This ring joins the front of a chamber that is humid at 37 °C and baked at 180 °C to a case frame that must stay below 60 °C, and carries about 270 N of chamber, whose back is held to the rear wall by four posts, and a 5 kg glass door. The frame, 1.5 mm thick, has a 574 x 750 mouth with 70 mm corners, centred at z 505, screw holes at x ±275, z 140.5 and 874.5, and flanges behind it at x ±307.5, z 111.5 and 902.5 (mm from centreline and bench). The chamber's rim, 492 x 667 with 41 mm corners at z 497.5, takes a gasket in a 3.5 mm groove round it, and its 510 x 685 flange has M4 nuts at x ±268, z 250.5, 282.5, 712.5 and 744.5, and x ±273, z 453.5 and 541.5; 2,000 a year.

Any metal link here would heat the case and chill the chamber's rim. I compression mould the ring from glass-filled SMC of a 200 °C grade, a thermoset that does not soften in the bake.

It is 4 mm thick. Between the chamber's flange and the frame's mouth lie 25 to 43 mm of it, except at the screw ears. At about 32 mm the leak is 0.4 x 0.004 x 2.4 x 130 / 0.032 = 16 W.

A 2.5 mm lap behind the frame takes its four screws. On average each bears 320 / 4 = 80 N on 4 x 2.5 mm, about 8 MPa. A 1.5 mm step fills the mouth flush with the frame's face.

The opening, 499 x 674 mm, leaves the 3.5 mm gasket groove round the rim. Twelve 5 mm holes match the nuts on both sides, so the glass door can hang on either hand. All edges but the holes have 1° of draft and there are no undercuts, so a plain two-part mould will do.

CAD program (OpenSCAD, mm):

```openscad
// Breaker. Carries the chamber in the front frame, so that no metal leads from the one to the other.
// The origin is on the centreline, 497.5 above the bench, on the ring's back face; y points up and z to the front.

$fn = 192;
eps = 0.01;

PAIR = [-1, 1];
T = 1;
T_FRAME = 1.5;
HEIGHT = 905;
DECK_Z = 110;
FRAME_H = HEIGHT - T - DECK_Z;
SEAM = 1;
// opening of the steel front frame, which the breaker fills
MOUTH_W = 574;
MOUTH_H = 750;
MOUTH_R = 70;
MOUTH_Z = 505;
BREAKER_W = 606;
BREAKER_H = 782;
BREAKER_T = 4;
ROOM_W = 490;
ROOM_H = 665;
ROOM_R = 40;
FLOOR_Z = 165;
ROOM_Z = FLOOR_Z + ROOM_H / 2;
GASKET_GROOVE = T + 3.5;  // the inner gasket is pushed in between rim and breaker
LINER_Z = 507.5;
PIVOT_X = -268;
CLAMP_PITCH = 32;
PIVOT_Z = [for (s = PAIR) ROOM_Z + s * 231];
KEEPER_X = 273;
KEEPER_PITCH = 88;

// Places as [x, z] of the product
FRAME_SCREWS = [for (s = PAIR, k = PAIR) [s * 275, LINER_Z + k * 367]];
BRACKET_SCREWS = [for (z = PIVOT_Z, s = PAIR) [PIVOT_X, z + s * CLAMP_PITCH / 2]];
KEEPER_SCREWS = [for (s = PAIR) [KEEPER_X, ROOM_Z + s * KEEPER_PITCH / 2]];
FLANGE_SCREWS = [for (p = concat(BRACKET_SCREWS, KEEPER_SCREWS)) [-p[0], p[1]]];  // they take hinges and keeper when the doors are reversed
FLANGE_NUTS = concat(FLANGE_SCREWS, BRACKET_SCREWS, KEEPER_SCREWS);

lap = BREAKER_T - T_FRAME;

module holes(places, d) {
    for (p = places)
        translate([p[0], p[1] - ROOM_Z, -eps])
            cylinder(d = d, h = BREAKER_T + 2 * eps);
}

// Rounded block from z0 to z1 with drafted walls; w, h and r hold at z = 0
module drafted(w, h, r, z0, z1, taper) {
    hull()
        for (x = PAIR, y = PAIR)
            translate([x * (w / 2 - r), y * (h / 2 - r), z0])
                cylinder(r1 = r - z0 * tan(taper), r2 = r - z1 * tan(taper), h = z1 - z0);
}

// The chamber's inside outline, larger by `more` all round, cut through the breaker
module room_opening(more) {
    drafted(ROOM_W + 2 * more, ROOM_H + 2 * more, ROOM_R + more, -eps, BREAKER_T + eps, -1);
}

module breaker() {
    difference() {
        union() {
            translate([0, DECK_Z + FRAME_H / 2 - ROOM_Z, 0])
                drafted(BREAKER_W, BREAKER_H, 10, 0, lap, 1);
            translate([0, MOUTH_Z - ROOM_Z, lap])
                drafted(MOUTH_W - 2 * SEAM, MOUTH_H - 2 * SEAM, MOUTH_R - SEAM, -eps, T_FRAME, 1);
        }
        room_opening(GASKET_GROOVE);
        holes(concat(FRAME_SCREWS, FLANGE_NUTS), 5);
    }
}

breaker();
```
